- Keeps splashes and dust out of a robot's electronics room, where two upright walls stand on its floor. The robot is to reach IP54.
- Datum: the round body's vertical axis, front toward -y.
- Outer wall: its foot spans radius 183.1 to 185.6 mm. The outermost 0.8 mm stands on a hard land and must stay free.
- Inner wall: its foot is 2.5 mm wide. The inner faces run at x = ±71.7 mm, and an arc of 176.5 mm inner radius closes the front. At the rear both sides end 1.0 mm short of the outer wall, which has a doorway between them; foam tape fills these two gaps.
- The floor is recessed, leaving 1.0 mm of height under both feet once the walls are right down. Screws from below pull the inner wall down. The outer wall's eight 2.9 mm screws go in from the side, through 3.3 mm holes, and don't pull it down.
- The electronics room lies between the two walls.
- 300 a year.

The electronics room is a horseshoe between two walls, so one closed loop can follow its whole border. It runs under the outer wall, turns at the doorway's corners and comes back under the inner wall. A single piece leaves no butt joints to leak. In the two gaps beside the doorway no foot presses it; there it can rise up to 0.5 mm out of the recess, against the end of the tape.

Closed-cell foam doesn't soak up water. At 1.5 mm thick it is squeezed by a third, to 1.0 mm, while the hard land sets the outer wall's level. That wall must be held down on the land while its screws are driven: their holes leave it 0.2 mm of play upward, and at 1.2 mm the foam is squeezed by only a fifth.

The strip is 2.5 mm wide under the inner wall, as wide as the foot. Under the outer wall only 1.7 mm is left beside the land. That is too narrow for a steel-rule die, so the gasket is laser-cut from sheet. This also needs no tool for 300 pieces a year. The foam must be free of chlorine, such as pure EPDM: chloroprene and PVC give off hydrogen chloride under the laser.

The part in build123d (millimetres):

```python
"""Floor gasket."""

from math import radians, tan
from build123d import *

DEEP_DRAFT = 0.6
LEAN = tan(radians(DEEP_DRAFT))
DRUM_R, DRUM_TOP = 184, 197
FLOOR_TOP = 47
GASKET_T = 1.5
GASKET_W = 2.5
GASKET_LAND = 0.8
BAY_HALF = 71.7
BAY_R = 176.5


def drum_r(z):
    return DRUM_R + (DRUM_TOP - z) * LEAN


def outline(*points):
    """A closed outline; a third number rounds that corner."""
    with BuildSketch() as sketch:
        Polygon(*[p[:2] for p in points], align=None)
        for x, y, *radius in points:
            if radius:
                fillet(sketch.vertices().sort_by_distance((x, y, 0))[0], radius[0])
    return sketch.sketch


def gasket_plan(play=0):
    """One loop under the feet of the outer and the inner wall, round the electronics' room; the outer wall stops on a land outside it."""
    with BuildSketch() as plan:
        Circle(drum_r(FLOOR_TOP) - GASKET_LAND + play)
        with BuildSketch(mode=Mode.SUBTRACT):
            Circle(BAY_R - 5 * play)
            add(outline((5 * play - BAY_HALF, -200), (BAY_HALF - 5 * play, -200), (BAY_HALF - 5 * play, 0), (5 * play - BAY_HALF, 0)), mode=Mode.INTERSECT)
            add(outline((5 * play - BAY_HALF, -1), (BAY_HALF - 5 * play, -1), (BAY_HALF - 5 * play, 200), (5 * play - BAY_HALF, 200)))
    with BuildSketch() as bay:
        Circle(BAY_R + GASKET_W + play)
        add(outline((-200, 0), (200, 0), (200, 200), (-200, 200)))
        Rectangle(2 * (BAY_HALF + GASKET_W + play), 500, mode=Mode.INTERSECT)
    with BuildSketch() as room:
        Circle(drum_r(FLOOR_TOP) - GASKET_W - 3 * play)
        add(bay.sketch, mode=Mode.SUBTRACT)
    return plan.sketch - room.sketch


with BuildPart() as gasket:
    extrude(gasket_plan(), GASKET_T)

result = gasket.part
```
